Loose strap tails catch on racking. This small part holds a tail flat against its own strap on a worn harness.

- It goes round two layers of webbing, each 20 mm wide and 1.5 mm thick.
- The tail may lie up to 2 mm to one side of the strap.
- The wearer adjusts the strap often, so the part must slide along by hand, yet stay where it is put.
- The tail ends in a thicker folded hem, which has to pass through when the harness is put together.
- No load beyond the tail's own weight and the odd snag.
- Sweat, dust, and rubbing on clothes: no hard edges.
- Four to a harness, 8,000 a year.

It has to stretch over a hem and then grip two flat layers, which suits elastic better than a rigid slide. The material is woven tape of latex threads, 1 mm thick and 10 mm wide, soft at its edges.

In place, the loop's inside measures 22 x 3 mm. The 3 mm is the two layers of webbing, so the loop lies close on them. The 22 mm is the strap's 20 mm plus the 2 mm by which the tail may lie off.

The ends overlap by 10 mm on one flat side and are bar-tacked there, which keeps the seam out of the tight corners. The tape is cut to 54 mm and folded, with no tooling of its own. Off the strap, the loop is about 40 mm round inside. The two layers are 46 mm round, or 48 mm with the tail 2 mm off, so the webbing stretches it by 6 to 8 mm, and that makes it grip. To let the hem through, pressed flat, it stretches round three layers, which are 49 mm round, or by about 9 mm.

The model shows the loop stretched in place, where its tape measures about 62 mm. Tape cut to that length would make a loop about 48 mm round inside, which the webbing wouldn't stretch and which wouldn't stay put.

The model, in CadQuery:

```python
"""Keeper."""

import cadquery as cq

WEB_W, WEB_T = 20, 1.5  # webbing
CLOTH_T = 1
LAP_GAP = 0.1
TAIL_OFF = 2
KEEPER_W = 10


def sleeve(across, deep, width):
    """A closed loop of elastic tape round a section of that size; its ends lap."""
    flat = across - 2 * CLOTH_T
    lap = 0.75 * flat
    side, lap_side = deep - 2 * CLOTH_T, deep - CLOTH_T + LAP_GAP
    inner, outer = CLOTH_T, 2 * CLOTH_T  # bend radii of the tape's two faces
    return (
        cq.Workplane("XZ")
        # the outer face, from the covered end round to the lapping end
        .moveTo(0, CLOTH_T / 2)
        .hLine(lap)
        .tangentArcPoint((outer, -outer))
        .vLine(-side)
        .tangentArcPoint((-outer, -outer))
        .hLine(-flat)
        .tangentArcPoint((-outer, outer))
        .vLine(lap_side)
        .tangentArcPoint((outer, outer))
        .hLine(lap)
        # the inner face, back again
        .vLine(-CLOTH_T)
        .hLine(-lap)
        .tangentArcPoint((-inner, -inner))
        .vLine(-lap_side)
        .tangentArcPoint((inner, -inner))
        .hLine(flat)
        .tangentArcPoint((inner, inner))
        .vLine(side)
        .tangentArcPoint((-inner, inner))
        .hLine(-lap)
        .close()
        .extrude(width / 2, both=True)
    )


keeper = sleeve(WEB_W + TAIL_OFF, 2 * WEB_T, KEEPER_W)  # as stretched in place: its tape is cut to 54, with the lap

result = keeper
```
